This pressure-tight section joins an underwater vehicle's electronics tube to its tail and carries the mast. Measured from its front face, a 298.9 mm sealing spigot enters 32 mm, and a clamp band grips a 45 degree flange, 320 mm across. At the aft end, 325 mm, a 261.9 mm spigot enters 40 mm and has six M6 threads at 314 mm. The outside is 324 mm as far as 125 mm, then curves on a 1540 mm radius to 298 mm.

The mast's foot, 190 x 76 mm, lies flat 150 mm above the axis, centred at 200 mm, and needs 15 mm of M6 thread; its sealed 16 mm stem enters at 165 mm. Three 1/2-20 UNF fittings with 12 mm threads pass the wall between 245 and 272 mm. A 256 mm plate stands inside at 285 mm. A 6 mm pin at the top of the front spigot lies half in this section's end and keeps the mast upright. Under the belly, at 245 mm, a 50 mm zinc anode lies flat 150 mm below the axis, on an M6 screw. The sea presses with 60 bar. Twelve are needed a year, and the lathe swings 300 mm.

The mast's flat decides the wall. With 14 mm, enough for the pressure, only 2 mm would be left under a flat 150 mm from the axis. A heavy 6061-T6 tube with a 260 mm bore leaves 20 mm there, which holds the M6 threads and the fittings, and it clears the inner plate by 2 mm a side.

That wall is dead weight elsewhere. So the first 95 mm are opened to 296 mm all round, and the cut runs on to 195 mm except for 110 degrees under the mast. Where the tail's curve thins the wall to 12.4 mm, the hoop stress is 81 MPa.

The tube is too big for the lathe, so both joints are milled, and the tail's curve is finished with a ball mill. The aft seal runs in a 262 mm bore. Its mouth is widened to 265 mm, and the six screw holes open there, so the O-rings never cross their edges. The section is hard anodised and painted against sea water. Only the anode's M6 thread is masked and stays bare, since the hard coat insulates and the zinc must reach the metal through its screw.

The part in FreeCAD (millimetres):

```python
"""Mast hull, drawn from the centre of its front face with z aft and x up.

JOINTS and the names in _Y are stations from the vehicle's nose, where this front face lies at 3275.
Clock angles run from the top toward port (+y).
"""

import FreeCAD as App
import Part
from FreeCAD import Vector
from math import cos, radians, sin, sqrt

HULL_R = 162
HULL_IN = 148  # the heavy tube is opened to this radius, which leaves the 14 wall of the vehicle's other tubes
HEAVY_IN = 130
JOINTS = (532, 990, 1150, 2166, 2448, 3275)
SEAT_R, SEAT_L = 149.5, 32.2  # 299 H8
LEAD_R, LEAD_L = 1, 1.73  # 30 degree lead-in for the O-rings
MOUTH_R, SEAT_MOUTH = 1.5, 11.27  # notches and screw holes lie in a wider mouth, which the O-rings pass untouched
EDGE = 0.4  # cut edges that a hand or the sling meets are broken
FLANGE_R, FLANGE_L, NECK_R, NECK_L = 160, 5, 156.5, 20.5  # 45 degree flange under the band
PRY_SLOT, PRY_CLOCKS = (16, 2), (90, 270)  # in each tube's end, under the band
KEY_NOTCH = (6.1, 3.2)
RELIEF_D = 80  # cutter that thins the heavy tubes
PORT_D, PORT_PITCH, PORT_L = 12.7, 1.27, 12  # 1/2-20 UNF bulkhead connector port
STEM_D = 16
STEM_LEAD_IN = 18
OGIVE_Y, OGIVE_R = 3400, 1540
CONE_Y = 3600
MAST_MOUTH, MAST_RELIEF, MAST_RELIEF_L = 95, (55, 305), 195
CONE_SEAT_R = 131
CONE_SPIGOT = 40
CONE_SCREW_Y = 3589
TAIL_LAND = 19
TAIL_CLOCKS = range(30, 360, 60)
MAST_Y = 3440
MAST_FACE = 150
FOOT_L = 190
FOOT_W = 76
FOOT_ROUND = 20
FOOT_X = -35
MAST_SCREWS = [(x, y) for x in (44, -88) for y in (-27, 27)]
WHIP_Y = 3547
SOCKET_Y, SOCKET_FACE, SHORE_CLOCK, SHORE_D, DATA_CLOCK, DATA_D = 3520, 146, 68, 56, 25, 32
PITCH = {2.5: 0.45, 3: 0.5, 4: 0.7, 5: 0.8, 6: 1, 8: 1.25, 10: 1.5, 12: 1.75, PORT_D: PORT_PITCH}
TAP_DRILL = {2.5: 2.05, 3: 2.5, 4: 3.3, 5: 4.2, 6: 5, 8: 6.8, 10: 8.5, 12: 10.2, PORT_D: 11.5}
CLEAR = {2.5: 2.7, 3: 3.4, 4: 4.5, 5: 5.5, 6: 6.6, 8: 9, 10: 11}
SUNK_HEAD = 2.24
AXIS = Vector(0, 0, 1)


def pos(x, y, z=0):
    return App.Placement(Vector(x, y, z), App.Rotation())


def radial(clock, z, r=0):
    turn = App.Placement(Vector(0, 0, 0), App.Rotation(AXIS, clock))
    return turn * App.Placement(Vector(r, 0, z), App.Rotation(Vector(0, 1, 0), 90))


def polar(r, angle):
    return Vector(r * cos(radians(angle)), r * sin(radians(angle)), 0)


def tail_r(y):
    return HULL_R - OGIVE_R + sqrt(OGIVE_R**2 - (y - OGIVE_Y) ** 2)


def turned(points):
    """A round solid from its half section in (r, z); a point with a third item is reached by an arc through that item."""
    edges = []
    for a, b in zip(points, [*points[1:], points[0]]):
        start, end = Vector(a[0], 0, a[1]), Vector(b[0], 0, b[1])
        if len(b) > 2:
            edges.append(Part.Arc(start, Vector(b[2][0], 0, b[2][1]), end).toShape())
        else:
            edges.append(Part.LineSegment(start, end).toShape())
    return Part.Face(Part.Wire(edges)).revolve(Vector(0, 0, 0), AXIS, 360)


def section(outside, inside=None):
    """Round piece from its outer and inner lines, both front to back."""
    return turned([*outside, *(inside or [(0, outside[0][1]), (0, outside[-1][1])])[::-1]])


def bores(places, mouth, d, depth):
    """The room that drills, taps, reamers and countersinks take out; each place has z out of the metal."""
    tool = turned([(0, mouth[0][1]), *mouth, (d / 2, -depth), (0, -depth - 0.3 * d)])
    return [tool.transformed(at.toMatrix()) for at in places]


def tapped(places, m, thread, depth=None):
    d = TAP_DRILL[m]
    return bores(places, [(m / 2, 1), (m / 2, -thread), (d / 2, -thread)], d, depth or thread + 3 * PITCH[m])


def countersunk(places, d, depth, sink):
    return bores(places, [(sink / 2 + 3, 3), (d / 2, (d - sink) / 2)], d, depth)


def sunk(places, m, depth):
    return countersunk(places, CLEAR[m], depth, SUNK_HEAD * m)


def stem_holes(places, depth):
    return countersunk(places, STEM_D, depth, STEM_LEAD_IN)


def in_section(joint, clock, y, r=HULL_R):
    return radial(clock, y - JOINTS[joint], r)


MAST_SEAT, WHIP_SEAT = in_section(5, 0, MAST_Y, MAST_FACE), in_section(5, 0, WHIP_Y, MAST_FACE)
SHORE_SEAT, DATA_SEAT, ANODE_SEAT = (in_section(5, c, SOCKET_Y, SOCKET_FACE + lift) for c, lift in ((SHORE_CLOCK, 0), (DATA_CLOCK, 0), (180, 4)))
CONE_SCREWS = [in_section(5, c, CONE_SCREW_Y, tail_r(CONE_SCREW_Y) - 1) for c in TAIL_CLOCKS]
MAST_HULL_HOLES = [
    *tapped([MAST_SEAT * pos(*p) for p in MAST_SCREWS], 6, 15),
    *stem_holes([MAST_SEAT], 23),
    *tapped([WHIP_SEAT, SHORE_SEAT, DATA_SEAT], PORT_D, PORT_L + 2, 23),
    *tapped([ANODE_SEAT], 6, 11),
    *sunk(CONE_SCREWS, 6, 21),
]


def tail_seat(r, face, length):
    land = face - length + TAIL_LAND
    return [(r, land), (r + LEAD_R, land + LEAD_L), (r + MOUTH_R, land + LEAD_L), (r + MOUTH_R, face)]


FLANK_L = FLANGE_L + FLANGE_R - NECK_R
BAND_GROOVE = [(FLANGE_R, 0), (FLANGE_R, FLANGE_L), (NECK_R, FLANK_L), (NECK_R, NECK_L)]


def end_slot(width, depth, clock=0):
    slot = Part.makeBox(20, width, depth, Vector(NECK_R - 10, -width / 2, 0))
    return slot.rotated(Vector(0, 0, 0), AXIS, clock)


def joint_end(mouth=0):
    """What is machined off a tube's end: band groove, ring seat, pin notch, pry slots, and a heavy tube's mouth."""
    groove = turned([*BAND_GROOVE, (HULL_R - EDGE, NECK_L), (HULL_R + 1, NECK_L + EDGE + 1), (HULL_R + 1, 0)])
    ring_seat = section([(SEAT_R + MOUTH_R, 0), (SEAT_R + MOUTH_R, SEAT_MOUTH), (SEAT_R + LEAD_R, SEAT_MOUTH), (SEAT_R, SEAT_MOUTH + LEAD_L),
                         (SEAT_R, SEAT_L), (HULL_IN, SEAT_L), (HULL_IN, mouth or SEAT_L + 1)])
    return [groove, ring_seat, end_slot(*KEY_NOTCH), *[end_slot(*PRY_SLOT, clock) for clock in PRY_CLOCKS]]


def relief(clocks, length):
    """Where a heavy tube is thinned to the common wall."""
    first, last = clocks
    mid, inner = sum(clocks) / 2, HULL_IN - RELIEF_D
    first_end = polar(HULL_IN - RELIEF_D / 2, first) + polar(RELIEF_D / 2, first - 90)
    last_end = polar(HULL_IN - RELIEF_D / 2, last) + polar(RELIEF_D / 2, last + 90)
    arcs = [
        Part.Arc(polar(HULL_IN, first), polar(HULL_IN, mid), polar(HULL_IN, last)),
        Part.Arc(polar(HULL_IN, last), last_end, polar(inner, last)),
        Part.Arc(polar(inner, last), polar(inner, mid), polar(inner, first)),
        Part.Arc(polar(inner, first), first_end, polar(HULL_IN, first)),
    ]
    return Part.Face(Part.Wire([arc.toShape() for arc in arcs])).extrude(Vector(0, 0, length))


length = CONE_Y - JOINTS[5]
seat = length - CONE_SPIGOT - 0.5
ogive_mid = (OGIVE_Y + CONE_Y) / 2
hull = section([(HULL_R, 0), (HULL_R, OGIVE_Y - JOINTS[5]), (tail_r(CONE_Y), length, (tail_r(ogive_mid), ogive_mid - JOINTS[5]))],
               [(HEAVY_IN, 0), (HEAVY_IN, seat), (CONE_SEAT_R, seat), *tail_seat(CONE_SEAT_R, length, CONE_SPIGOT)])
hull = hull.cut(joint_end(MAST_MOUTH))
hull = hull.cut(relief(MAST_RELIEF, MAST_RELIEF_L))

foot = Part.makeBox(FOOT_L + 1, FOOT_W + 1, 20, Vector(FOOT_X - (FOOT_L + 1) / 2, -(FOOT_W + 1) / 2, 0))
foot = foot.makeFillet(FOOT_ROUND, [e for e in foot.Edges if e.BoundBox.ZLength > 10])
hull = hull.cut(foot.transformed(MAST_SEAT.toMatrix()))

for place, d in ((SHORE_SEAT, SHORE_D), (DATA_SEAT, DATA_D), (ANODE_SEAT, SHORE_D)):
    hull = hull.cut(Part.makeCylinder(d / 2, 20).transformed(place.toMatrix()))
hull = hull.cut(MAST_HULL_HOLES)

result = hull.removeSplitter()
Part.show(result)
```
